- Body of a 44 kg rack battery, carrying sixteen cells clamped in one stack.
- Datum: x from the middle, y from the front panel's face, z from the lower rack line.
- A rack shelf carries it at z = 3.5. Nothing may pass x = ±223, as it slides into a rack opening 450 mm wide.
- Front panel: closes the front at y = 2.5. Bulkhead: fixed to both sides at y = 85 to 105.
- Stack: 437.8 mm wide, reaching y = 433 and z = 171. Its clamp takes the cells' pressure.
- Lid: side skirts 1.2 mm thick, inner faces at x = ±221.8, rear skirt at y = 436, all down to z = 153.5. It has six 7 mm bayonet slots and slides forward until they lock at y = 40, 200 and 400, z = 162. One M4 screw at x = 0, z = 162 locks it from behind.
- Cells may vent gas upward; live links reach z = 130. The gas must leave at the rear.
- 2,400 a year.

Width decides this part. Between the stack and the 446 mm limit there are 4.1 mm a side for tray, lid and clearances. Steel sheet of 1.2 mm leaves 1.3 mm beside the stack and 0.4 mm under the lid's skirts.

The tray is a floor with two sides and a back, turret punched and folded from one blank. The front has no wall, since the front panel is welded on there.

Screw heads on the sides would foul the rack's opening. Six pegs are drawn from the sheet instead, 6.2 mm across and 1.5 mm high. They end at x = 222.9, just inside the lid's outer face. The lid hooks under them, and a single screw at the back stops it sliding off. That screw gets a drawn M4 collar, 2.4 mm long, twice the sheet's thickness.

Eight slots of 30 x 4 mm in the back let gas out. At z = 141 to 145 they lie above the links and below the lid's skirt. The steel is powder coated after welding.

CAD program (OpenSCAD, mm):

```openscad
// Module tray.

$fn = 96;

eps = 0.01;

THIN = 1.2;
SLIDING_FIT = 0.4;  // a side, for two coats and the brake's tolerance
FRONT_T = 2.5;
MODULE_W = 446;
MODULE_Z = [3.5, 173.5];
TRAY_BACK = 436;
TRAY_W = MODULE_W - 2 * (THIN + SLIDING_FIT);
LID_SCREW_Z = 162;
LID_PEG = [5, 1.5];
LID_PEG_Y = [40, 200, 400];

high = MODULE_Z[1] - MODULE_Z[0] - 2 * THIN;

// Extrudes a section, drawn in x and z, over a span of y.
module run(span) {
    translate([0, span[1], 0])
        rotate([90, 0, 0])
            linear_extrude(span[1] - span[0])
                children();
}

function arc(c, r, from, to, n = 24) =
    [for (i = [0:n]) let (a = from + (to - from) * i / n) c + r * [cos(a), sin(a)]];

// The +x end of a folded section, from the floor's outer face round to its inner face.
function fold_end(half, high, t, r) =
    high == 0
    ? [[half, 0], [half, t]]
    : concat(
        arc([half - t - r, t + r], r + t, -90, 0),
        [[half, high], [half - t, high]],
        arc([half - t - r, t + r], r, 0, -90)
    );

// The section of a folded sheet: its floor, with the walls at -x and +x.
module folded(across, t, r, walls) {
    left = fold_end(across / 2, walls[0], t, r);
    right = fold_end(across / 2, walls[1], t, r);
    polygon(concat(right, [for (i = [len(left) - 1:-1:0]) [-left[i][0], left[i][1]]]));
}

// One half of a pan: its floor, with the walls at -x and +x. Ends: the walls that these meet at -y and +y.
module pan_fold(across, along, t, r, walls, ends) {
    half = across / 2;
    relief = r + 2 * t;
    span = [for (i = [0, 1]) (2 * i - 1) * (along / 2 - (ends[i] > 0 ? t + r : 0))];
    ears = [for (i = [0, 1]) (2 * i - 1) * (along / 2 - (ends[i] > 0 ? t + 0.2 : 0))];

    run(span) folded(across, t, r, walls);
    for (i = [0, 1])
        if (walls[i] > 0) {
            side = 2 * i - 1;
            run(ears)
                polygon([
                    [side * half, relief],
                    [side * half, walls[i]],
                    [side * (half - t), walls[i]],
                    [side * (half - t), relief]
                ]);
        }
}

// A folded pan with closed, relieved corners and its outer face on z = 0.
// Walls: their heights at -x, +x, -y and +y, 0 for none.
module pan(length, width, t, walls) {
    pan_fold(length, width, t, t, [walls[0], walls[1]], [walls[2], walls[3]]);
    rotate([0, 0, 90])
        pan_fold(width, length, t, t, [walls[2], walls[3]], [walls[1], walls[0]]);
}

module at_lid_pegs() {
    for (s = [-1, 1], y = LID_PEG_Y)
        translate([s * TRAY_W / 2, y, LID_SCREW_Z])
            rotate([0, s * 90, 0])
                children();
}

module at_lid_screw() {
    translate([0, TRAY_BACK, LID_SCREW_Z])
        rotate([90, 0, 0])
            children();
}

// Drawn and tapped collar. It starts on the face that the screw enters.
function collar_length(d, t) = t + min(t, 0.4 * d, 1.5);

module collar(d, t) {
    translate([0, 0, t / 2])
        cylinder(d = d + t, h = collar_length(d, t) - t / 2);
}

module collar_hole(d, t) {
    translate([0, 0, -eps])
        cylinder(d = d, h = collar_length(d, t) + 2 * eps);
}

// Plain drawn collar. It rises from the face that it stands on.
module peg(d, high, t) {
    translate([0, 0, -t / 2])
        cylinder(d = d + t, h = high + t / 2);
}

module peg_hole(d, high, t) {
    translate([0, 0, -t - eps])
        cylinder(d = d, h = t + high + 2 * eps);
}

module windows(middle, pitch, count, width, height) {
    for (i = [0:count - 1])
        translate([middle[0] + (i - (count - 1) / 2) * pitch, middle[1]])
            square([width, height], center = true);
}

difference() {
    union() {
        translate([0, (FRONT_T + TRAY_BACK) / 2, MODULE_Z[0]])
            pan(TRAY_W, TRAY_BACK - FRONT_T, THIN, [high, high, 0, high]);
        at_lid_pegs() peg(LID_PEG[0], LID_PEG[1], THIN);
        at_lid_screw() collar(4, THIN);
    }
    at_lid_pegs() peg_hole(LID_PEG[0], LID_PEG[1], THIN);
    at_lid_screw() collar_hole(4, THIN);
    // way out for vent gas
    run([TRAY_BACK - THIN - eps, TRAY_BACK + eps])
        windows([0, 143], 40, 8, 30, 4);
}
```
